- Spring contact for positions 2 and 7 of an RJ45 jack. Datum: the jack's face and the board's top.
- Plug: its blade's top comes to height 9.92 ±0.13, about 8 mm behind the face. Press it with at least 0.98 N.
- Ledge: from 4.1 to 5.1 behind the face, at height 11.15. The tip rests on it with about 0.5 N when no plug is in, in a slot 0.55 wide. The roof is at 12.35.
- Holder: a plastic block from 13 to 20, up to height 7, is moulded round the contact, which must leave its top at least 1 mm behind its front.
- Magnetics: a plated hole of 0.7 mm, 2.3 deep, right behind the block, at height 3.4, straight behind the contact's centre line.
- Neighbouring contacts lie at 1.02 pitch.
- Four a card: 800,000 a year.

A short straight finger would be too stiff for the blade's tolerance, so the spring takes a long way round. It rises from the holder, turns forward under the roof in two 60° bends, slopes down at 30° to a rounded crest, and climbs to a flat tip on the ledge.

The crest sits at height 9.58, so a blade lifts it by 0.2 to 0.5 mm. The two loop bends are formed 3.1° further than they sit, which preloads the tip. At the crest the spring gives 1.6 N/mm, and the preload holds it 0.57 mm above its free place, so I estimate (0.57 + 0.21) x 1.6 = 1.25 N at the worst blade, the lowest. One degree lost in each loop bend takes 0.3 N of that; with so little margin, this must be tested.

It is stamped and formed from 0.4 mm phosphor bronze in spring temper, with gold over nickel. The highest blade presses with 1.7 N, 6.35 mm ahead of the stem, which makes about 570 MPa at the stem's root and 630 MPa inside the first loop bend. The strip therefore needs a yield strength of at least 650 MPa. Bends have a 1.2 mm inside radius, three thicknesses. The stem is 0.7 mm wide for stiffness at the root and the beam narrows to 0.45 mm, 0.05 mm clear of the slot on each side. The tail's end, 0.45 x 0.4 mm, is 0.60 mm across corners and enters the 0.7 mm hole.

CAD program (OpenSCAD, mm):

```openscad
// Contact. The origin lies 15.8 behind the jack's face and 3.2 above the board's top.

$fn = 96;

CONTACT_W = 0.45;
CONTACT_T = 0.4;
CONTACT_R = 1.2;
STEM_X = 1.2;  // back from the front of the holder, here the carrier
STEM_W = 0.7;
STEM_TOP = 10.2;  // up from the board
CROWN_L = 0.6;
BEAM_L = 3.5;
BEAM_TAPER = 1.6;
BEAM_SLOPE = 30;
RAMP_L = 1.85;
RAMP_SLOPE = 35;
REST_L = 0.7;
ROW_Z = 3.4;
CARRIER_L = 7;
TAIL_L = 2;
TIP_R = 0.15;

eps = 0.01;
steps = $fn / 4;  // segments in each bend

// x across the jack, y forward from the end of the tail's flat, z up from its underside
wide = STEM_W / 2;
narrow = CONTACT_W / 2;
turn = -(90 + BEAM_SLOPE) / 2;
rise = STEM_TOP - ROW_Z - CONTACT_T / 2 - CONTACT_R;
out = STEM_X + CONTACT_T + CONTACT_R - CARRIER_L;
tail_end = out - TAIL_L;

// each flat's length and the bend behind it
bends = [
    [-tail_end, 90],
    [rise, turn],
    [CROWN_L, turn],
    [BEAM_L, BEAM_SLOPE + RAMP_SLOPE],
    [RAMP_L, -RAMP_SLOPE],
];

// One face of the strip from the side, as [y, z] points: each flat's start and the arc behind it, then the end.
function trace(height, i = 0, start = undef, heading = 0) =
    let (p = i == 0 ? [tail_end, height] : start)
    i == len(bends) ? [p, p + [REST_L, 0]] :
    let (
        length = bends[i][0],
        angle = bends[i][1],
        radius = angle > 0 ? CONTACT_T + CONTACT_R - height : -(CONTACT_R + height),
        centre = p + length * [cos(heading), sin(heading)]
                   + radius * [-sin(heading), cos(heading)],
        arc = [
            for (k = [0:steps])
                let (a = heading + angle * k / steps)
                centre + radius * [sin(a), -cos(a)]
        ]
    )
    concat(
        [p],
        [for (k = [0:steps - 1]) arc[k]],
        trace(height, i + 1, arc[steps], heading + angle)
    );

under = trace(0);
upper = trace(CONTACT_T);
beam_root = under[3 * (steps + 1)];
tip = under[len(under) - 1][0];

// the bent strip, as wide as the stem
module strip() {
    rotate([90, 0, 90])
        linear_extrude(STEM_W, center = true)
            polygon(concat(under, [for (i = [len(upper) - 1:-1:0]) upper[i]]));
}

// the tail's narrow end
module tail_side() {
    translate([0, 0, -eps])
        linear_extrude(CONTACT_T + 2 * eps)
            polygon([
                [wide, out + 0.8],
                [narrow, out + 0.6],
                [narrow, tail_end - 1],
                [STEM_W, tail_end - 1],
                [STEM_W, out + 0.8],
            ]);
}

// the beam's taper, and the narrow tongue from there on
module beam_side() {
    translate([0, beam_root[0], beam_root[1]])
        rotate([-BEAM_SLOPE, 0, 0])
            translate([0, 0, -CONTACT_T])
                linear_extrude(6)
                    polygon([
                        [wide, 0],
                        [narrow, BEAM_TAPER],
                        [narrow, 10],
                        [STEM_W, 10],
                        [STEM_W, 0],
                    ]);
}

// the rounded corner at the tongue's tip
module tip_corner() {
    translate([narrow - TIP_R, tip - TIP_R, 0])
        linear_extrude(STEM_TOP)
            difference() {
                square(TIP_R + eps);
                circle(TIP_R);
            }
}

difference() {
    strip();
    for (side = [0, 1])
        mirror([side, 0, 0]) {
            tail_side();
            beam_side();
            tip_corner();
        }
}
```
